Under the palm of a prosthetic hand, this cover carries the upright axle on which the thumb swings, and hides the motor that swings it. Take the axle at the drive's mid-height as datum, with distances across toward the little finger. The axle is 3 × 45 mm, from 20.5 mm below to 24.5 mm above. The thumb's base turns on it between 6.5 mm below and 21 mm above. The drive, with a fork 10.6 mm high and a foot reaching 22 mm across, slides in from the thumb's side. Its block is 14.4 mm high and begins 2.8 mm behind the axle, and its motor reaches 45 mm across. It turns the thumb with up to 1 N m. The cover seats on a flat 16.3 mm behind the axle. M2.5 screws pass at (across, up) 56, 15.3; 48, -14.7; 5, -16.5 and -6, 30, and a 2.9 mm screw at 32.5, 21. The palm pad's lower edge falls from -12, 35 to 62.5, 18.5, and the wrist's top is 21 mm below. The motor's plug must be reached from the little-finger side. The thumb's 2.2 mm lead enters 11.3 mm below. The thumb tips the axle with up to 1.25 N m. Yearly need: 120.

A hollow, rounded shell with two bearings in it suits sintered PA12. A shelf 7.5 mm thick holds the axle below the thumb's base, and a lug 5.6 mm thick holds it above. Their middles are 35 mm apart, so 1.25 N m puts about 36 N on each. In the lug the axle bears on 2.3 mm between the chamfers, which gives 36 / (3 × 2.3) = 5 MPa.

The cover prints with the axle's bores upright. They are then reamed in line to 2.97 mm, the lug through the shelf, so the axle presses in and stays. The lug's bore is blind, which hides the axle's end.

Walls are 2.6 mm, but the shell stays solid round the drive's foot, because that pocket takes the swing drive's reaction. The pocket is open to the thumb's side. A recessed opening on the other side gives access to the plug, and an open groove along the shelf lets the thumb's lead be laid in from outside.

In front of the drive's foot the rounded shell alone would leave too thin a wall: 1.6 mm at mid-height, and about 0.8 mm at the pocket's upper edge. As the thumb closes, 1 N m at some 18 mm from the axle presses the foot on this wall with 55 N. Taken as a strip 11 mm high and 8 mm wide, held above and below, it bears 55 × 11 / 12 = 50 N mm, which would give 50 / (8 × 0.8² / 6) = 59 MPa at that edge; PA12 breaks at about 48 MPa. So a flat pad with sloping sides stands on the outside there, about 2 mm proud at that edge. It makes the wall 2.8 mm thick over the whole foot, which brings this down to 50 / (8 × 2.8² / 6) = 5 MPa.

The model, in CadQuery:

```python
"""Heel cover. Carries the thumb's swing axle and hides its drive.

The brief's datum, the axle at the drive's mid-height, lies at SWING_AT. X runs toward the little finger, Y toward the back of the hand, Z up.
"""

import math
import cadquery as cq

AXLE_D = 3
FORK_W = 10.6
FORK_R = 3.5
BLOCK_FRONT = 2.8
FOOT_BACK = -0.5
FOOT_END = -22
FOOT_WALL = 2.8  # in front of the drive's foot, which presses on it as the thumb closes
FIT = 0.2
LEAD_IN = 0.3
PALM_Y = -6.3
PAD_APEX, PAD_TILT, PAD_SLOPE, PAD_FLAT = (-13, -21.5, 163), (-95.5, 11), 0.39, 2
PAD_REACH = 72
COVER_CLEAR = {2: 2.4, 2.5: 2.9}
HEEL_ROWS = ((110.2, -25.5, 25.5, -26.3, 2), (119, -30, 26, -27, 2.4), (131, -34, 26.5, -27.8, 3), (139, -35, 27, -26.5, 2.8), (147, -35, 29, -22.5, 2.4), (158, -35, 30, -15, 2.2))
HEEL_BAND = ((-35.5, 165.3), (-35.5, 153), (10, 141.5), (34.5, 142), (36.6, 149.3))
HEEL_WALL, HEEL_BOSS, HEEL_TOP_SCREW = 2.6, 8, (7, -16.3, 152)
HEEL_SCREWS, HEEL_CORNER_SCREW = ((30.5, -13, 146.3), (22.5, -13, 116.3), (-20.5, -13, 114.5)), (-31.5, -8, 161)
HATCH_X = 23.4
HATCH_SIDE = (-17.8, -8.5, 121.4, 135.5)
HATCH_SCREW = (-15.2, 123.6)
HATCH_CAP = (-11.8, 128.5, 4.6, 28.5)
LEAD_WAY = 2.6
LEAD_Z = 119.7
SWING_AT = (-25.5, -22.6, 131)
SHELF, SHELF_ROUND, LUG, LUG_ROUND, SCOOP_X, SCOOP_R = (116, 123.5), 3, (152.4, 158), 3.8, -11.6, 14.3
BASE_LUG = 5.5
PALM_Z = 110
SMALL_PILOT = 1.3
NYLON_PRESS = 0.03


def block(x0, x1, y0, y1, z0, z1):
    return cq.Workplane("XY", origin=(x0, y0, z0)).box(x1 - x0, y1 - y0, z1 - z0, centered=False)


def rod(d, start, end):
    way = cq.Vector(*end) - cq.Vector(*start)
    return cq.Workplane(cq.Plane(origin=start, normal=way)).circle(d / 2).extrude(way.Length)


def led_rod(d, start, end, lead=LEAD_IN):
    """The tool for a bore with a chamfer where its pin enters, at start."""
    way = cq.Vector(*end) - cq.Vector(*start)
    return rod(d, start, end).union(cq.Solid.makeCone(d / 2 + lead, d / 2, lead, cq.Vector(*start), way))


def through(corners, y0, y1):
    """Extrudes a polygon of (X, Z) from y0 to y1."""
    return cq.Workplane("XZ", origin=(0, y0, 0)).polyline(corners).close().extrude(y0 - y1)


def belt(z0, z1, *circles):
    """A belt round circles (u, v, r), listed counter-clockwise, from z0 to z1."""
    count = len(circles)
    normals = []
    for a, b in zip(circles, circles[1:] + circles[:1]):
        normals.append(math.atan2(b[1] - a[1], b[0] - a[0]) - math.acos((a[2] - b[2]) / math.dist(a[:2], b[:2])))

    def on(c, t):
        return (c[0] + c[2] * math.cos(t), c[1] + c[2] * math.sin(t))

    path = cq.Workplane("XY", origin=(0, 0, z0)).moveTo(*on(circles[0], normals[-1]))
    for k, circle in enumerate(circles):
        first, last = normals[k - 1], normals[k]
        path = path.threePointArc(on(circle, first + (last - first) % math.tau / 2), on(circle, last))
        if k < count - 1:
            path = path.lineTo(*on(circles[k + 1], last))
    return path.close().extrude(z1 - z0)


def section(z, x0, x1, y, n, mid):
    """The outline across Z: x0 to x1 wide at its flat side, y = mid, and reaching to y. n: 2 an ellipse, 4 nearly square."""
    x, half, deep = (x0 + x1) / 2, (x1 - x0) / 2, y - mid
    turns = [k * math.pi / 400 for k in range(401)]
    rise = [abs(math.sin(t)) ** (2 / n) if 0 < k < 400 else 0 for k, t in enumerate(turns)]
    fine = [cq.Vector(x + half * math.copysign(abs(math.cos(t)) ** (2 / n), math.cos(t)), mid + deep * r, z) for t, r in zip(turns, rise)]
    run = [0]
    for a, b in zip(fine, fine[1:]):
        run.append(run[-1] + (b - a).Length)
    points = [fine[0]]
    for k in range(1, 16):
        s = run[-1] * k / 16
        i = sum(r <= s for r in run) - 1
        points.append(fine[i] + (fine[i + 1] - fine[i]) * ((s - run[i]) / (run[i + 1] - run[i])))
    points.append(fine[-1])
    ways = [cq.Vector(0, way * math.copysign(run[-1] / 16, deep), 0) for way in (1, -1)]
    flat = cq.Edge.makeLine(fine[0], fine[-1])
    curve = cq.Edge.makeSpline(points, tangents=ways, parameters=list(range(17)), scale=False)
    return cq.Wire.assembleEdges([flat, curve])


def sculpted(rows, mid, count=14):
    """A smooth solid along Z through rows (z, x0, x1, y, n), flat at y = mid."""
    steps = [math.hypot(b[0] - a[0], max(abs(v - u) for u, v in zip(a[1:4], b[1:4]))) for a, b in zip(rows, rows[1:])]
    rates = [[(v - u) / h for u, v in zip(a, b)] for a, b, h in zip(rows, rows[1:], steps)]
    slopes = [rates[0], *([2 * p * q / (p + q) if p * q > 0 else 0 for p, q in zip(a, b)] for a, b in zip(rates, rates[1:])), rates[-1]]
    wires = []
    for i in range(count):
        s, k = i * sum(steps) / (count - 1), 0
        while k < len(steps) - 1 and s > steps[k]:
            s, k = s - steps[k], k + 1
        t, h = s / steps[k], steps[k]
        row = [(1 + 2 * t) * (1 - t) ** 2 * a + t * (1 - t) ** 2 * h * p + t * t * (3 - 2 * t) * b + t * t * (t - 1) * h * q for a, b, p, q in zip(rows[k], rows[k + 1], slopes[k], slopes[k + 1])]
        wires.append(section(*row, mid))
    return cq.Workplane(obj=cq.Solid.makeLoft(wires))


PAD_FRAME = cq.Location(PAD_APEX) * cq.Location((0, 0, 0), (1, 0, 0), PAD_TILT[0]) * cq.Location((0, 0, 0), (0, 1, 0), PAD_TILT[1])


def behind_pad(depth):
    """All that lies more than depth behind the mound of the palm pad."""
    rim = depth + PAD_SLOPE * (PAD_REACH - PAD_FLAT)
    part = (
        cq.Workplane("XZ")
        .polyline([(0, depth), (PAD_FLAT, depth), (PAD_REACH, rim), (PAD_REACH, 70), (0, 70)])
        .close()
        .revolve(360, (0, 0, 0), (0, 1, 0))
    )
    return cq.Workplane(obj=part.val().moved(PAD_FRAME))


def mound(corners, depth, y):
    """An outline raised from y to depth behind the pad's face."""
    return through(corners, PAD_APEX[1] - 5, y).intersect(behind_pad(depth))


THUMB_LEAD_WAY = ((-33, -21), (-26.2, -8))  # along the flank of the shelf

sx, sy, sz = SWING_AT
room = [(z, x0 + HEEL_WALL, x1 - HEEL_WALL, y + HEEL_WALL, n) for z, x0, x1, y, n in HEEL_ROWS]

hollow = sculpted(room, PALM_Y + 1).intersect(
    through([(SCOOP_X + HEEL_WALL, PALM_Z + HEEL_WALL), (22, PALM_Z + HEEL_WALL), (22, 149), (SCOOP_X + HEEL_WALL, 155)], -40, 0)
)
for x, _, z in (*HEEL_SCREWS, HEEL_TOP_SCREW):
    hollow = hollow.cut(rod(HEEL_BOSS, (x, -40, z), (x, 0, z)))
hollow = hollow.cut(block(SCOOP_X, sx - FOOT_END + 2.5, -40, sy + 2.5, sz - 8, sz + 8))  # stays solid round the drive's foot

part = (
    sculpted(HEEL_ROWS, PALM_Y)
    .union(mound(HEEL_BAND, 0.3, PALM_Y))
    .intersect(through([(-40, 100), (40, 100), (40, HEEL_BAND[4][1] - 0.75), (-40, HEEL_BAND[0][1] + 1)], -40, 0))
)

shelf = belt(*SHELF, (sx, sy, 8.5), (-8, sy + 4, 9), (sx + 2, PALM_Y - 4.2, 4)).faces("<Z").edges().fillet(SHELF_ROUND)
lug = belt(*LUG, (sx, sy, BASE_LUG), (-13, PALM_Y - 7, 6), (sx + 3, PALM_Y - 4.2, 4)).faces(">Z").edges().fillet(LUG_ROUND)
# thickens the wall in front of the drive's foot
foot_pad = (
    block(SCOOP_X - 5, sx - FOOT_END + 5, sy - FORK_R - 0.1 - FOOT_WALL, sy, sz - FORK_W / 2 - 5, sz + FORK_W / 2 + 5)
    .faces("<Y")
    .edges()
    .chamfer(4)
)
part = part.union(shelf).union(lug).union(foot_pad)
for x, y, z in HEEL_SCREWS:
    part = part.union(rod(HEEL_BOSS, (x, y - 3, z), (x, PALM_Y, z)))

scoop = block(-60, SCOOP_X, -60, sy + SCOOP_R, SHELF[1], LUG[0]).edges(">X and >Y").fillet(SCOOP_R - 0.5)
part = part.cut(scoop).cut(block(-60, sx - 5, -20, 0, SHELF[1], LUG[0])).cut(hollow)

part = part.cut(block(-60, 20, sy + BLOCK_FRONT - FIT, 0, SHELF[1], 2 * sz - SHELF[1]))  # the drive slides in from the thumb's side
part = part.cut(block(-60, sx - FOOT_END + FIT, sy - FORK_R - 0.1, sy + FOOT_BACK + 0.1, sz - FORK_W / 2 - FIT, sz + FORK_W / 2 + FIT))
part = part.cut(led_rod(AXLE_D - NYLON_PRESS, (sx, sy, SHELF[0]), (sx, sy, SHELF[1]), 0.5))
part = part.cut(led_rod(AXLE_D - NYLON_PRESS, (sx, sy, LUG[0]), (sx, sy, LUG[1] - 1)))

for x, y, z in (*HEEL_SCREWS, HEEL_CORNER_SCREW):
    part = part.cut(rod(COVER_CLEAR[2.5], (x, y, z), (x, PALM_Y, z)))
    part = part.cut(rod(5.4, (x, -40, z), (x, y, z)))
x, y, z = HEEL_TOP_SCREW
part = part.cut(rod(3.1, (x, y, z), (x, PALM_Y, z)))
part = part.cut(rod(6, (x, -40, z), (x, y, z)))

y0, y1, z0, z1 = HATCH_SIDE
part = part.cut(block(HATCH_X, 40, y0 - FIT, y1 + FIT, z0 - FIT, z1 + FIT).edges("|X").fillet(1 + FIT))
part = part.union(rod(4, (HATCH_X - 4.5, *HATCH_SCREW), (HATCH_X, *HATCH_SCREW)))
part = part.cut(rod(SMALL_PILOT, (HATCH_X - 4.5, *HATCH_SCREW), (HATCH_X, *HATCH_SCREW)))
part = part.cut(block(HATCH_X - 3, HATCH_X, y0 + 2.5, y1 - 1, HATCH_CAP[1] - 2, z1 - 1.2))

(x0, y0), (x1, y1), half = *THUMB_LEAD_WAY, LEAD_WAY / 2 + 0.4
lead_way = (
    cq.Workplane("XY", origin=(0, 0, LEAD_Z - LEAD_WAY / 2))
    .polyline([(x0 + half, y0 - half), (x1 + half, y1 - half), (x1 + half, 0), (-60, 0), (-60, y0 - half)])
    .close()
    .extrude(LEAD_WAY)
)
part = part.cut(lead_way)  # the thumb's lead is laid in from outside
part = part.cut(block(-60, SCOOP_X + 2 * HEEL_WALL, PALM_Y - LEAD_WAY, 0, LEAD_Z - LEAD_WAY / 2, SHELF[1]))

result = part
```
